Front wheel of a steel track, free-running, under 200 rpm, in mud and stones from -10 to +40 °C.

All sizes are from its axis and middle plane. The track's shoes have flat backs that pass round the axis at 107.8 mm, sixteen to a full turn. Their chain runs in the middle: 29.4 mm wide, reaching in to 88 mm from the axis. The wheel turns in a fork with 132 mm between its plates, on an axle that is 25 mm in diameter between the bearings.

Two metal bearing shells go in, one from each side. Each has a body of 46.1 mm diameter that ends 16 mm from the middle plane. Round it stands a skirt, 55.9 mm inside and 60 mm outside, that reaches in to 21 mm from the middle plane.

A stone can load the wheel with 6.5 kN. We need 200 a year and pay for no mould.

Without a mould I turn the wheel from cast polyamide rod, one side in each chucking. It doesn't rust and is light for its size.

It is two treads on one hub. The radius of 107.7 mm meets the shoes' flats. The groove is 32 mm wide, 1.3 mm more than the chain on each side, with flared edges. Its floor is at 50 mm radius, so mud has 38 mm under the chain.

Polyamide swells when warm and wet and shrinks when cold and dry. The width of 125 mm leaves 7 mm in the fork. For the shells I cut a 46 mm seat and, round it, a 56 mm ring with a slot outside it for the skirt. Shrinking tightens the seat, swelling tightens the ring. A shoulder 15.7 mm from the middle leaves 0.3 mm behind each shell.

The sides are cupped to save weight. Rims of 8 mm and 10 mm webs remain.

CAD program (build123d, mm):

```python
"""Idler."""

import math
from build123d import *

PITCH = 38.1  # ISO 1275 C212A double-pitch chain
SHOE_RISE = 12  # from the chain's pitch line to the shoes' backs
TEETH = 16
APOTHEM = PITCH / 2 / math.tan(math.pi / TEETH)
ROAD_R, RETURN_R = 75, 43
IDLER_R = round(APOTHEM + SHOE_RISE - 0.05, 1)
WHEEL_W, TREAD_T = 125, 8  # leaves wet polyamide room to swell in the fork
GROOVE_W, GROOVE_FLARE = 32, 3  # keeps the chain near the middle
BEARING_X = 18
SHELL_D = 46
SHELL_LIP = 2
SHELL_SUNK = 8
GRIP_D = 56
GRIP_SLOT = 6.5
GRIP_DEPTH = 5.5
SWELL = 0.3  # room for the wheel to swell between its bearings
WHEEL_BORE = 36
WHEEL_HUB = {ROAD_R: 40, IDLER_R: 50, RETURN_R: 19}  # radius between the two treads


def outline(*points):
    """A polygon; a third number rounds that corner."""
    with BuildSketch() as sketch:
        Polygon(*(p[:2] for p in points), align=None)
        for p in points:
            if len(p) > 2:
                fillet(sketch.vertices().sort_by_distance((*p[:2], 0))[0], p[2])
    return sketch.sketch


def turned(*points):
    """A solid of revolution about z, from (radius, z) points."""
    with BuildPart() as part:
        revolve(Plane.XZ * outline(*points), Axis.Z)
    return part.part


def both_ends(*half):
    """The points of one end of a turned outline, and those of its mirrored other end."""
    return [*half, *((r, -z) for r, z in reversed(half))]


slotted = True
radius = IDLER_R
slotted = slotted
bearing = BEARING_X
bore = WHEEL_BORE

face, cheek, cup, seat, floor, web = WHEEL_W / 2, GROOVE_W / 2, radius - TREAD_T, SHELL_D / 2, bearing - SHELL_LIP - SWELL, bearing + SHELL_SUNK
grip, slot = GRIP_D / 2, GRIP_D / 2 + GRIP_SLOT
corner = 3 if cup - slot > 3 else 0.3
inside = [(bore / 2, floor), (seat, floor), (seat, web - 0.5), (seat + 0.5, web), *[(grip, web), (grip, web - GRIP_DEPTH), (slot, web - GRIP_DEPTH), (slot, web)] * slotted,
          (cup - corner, web), (cup, web + corner), (cup, face - 1), (cup + 1, face)]

result = turned(*both_ends(*inside, (radius - 2, face), (radius, face - 2), (radius, cheek + GROOVE_FLARE), (radius - GROOVE_FLARE, cheek), (WHEEL_HUB[radius], cheek)))
```
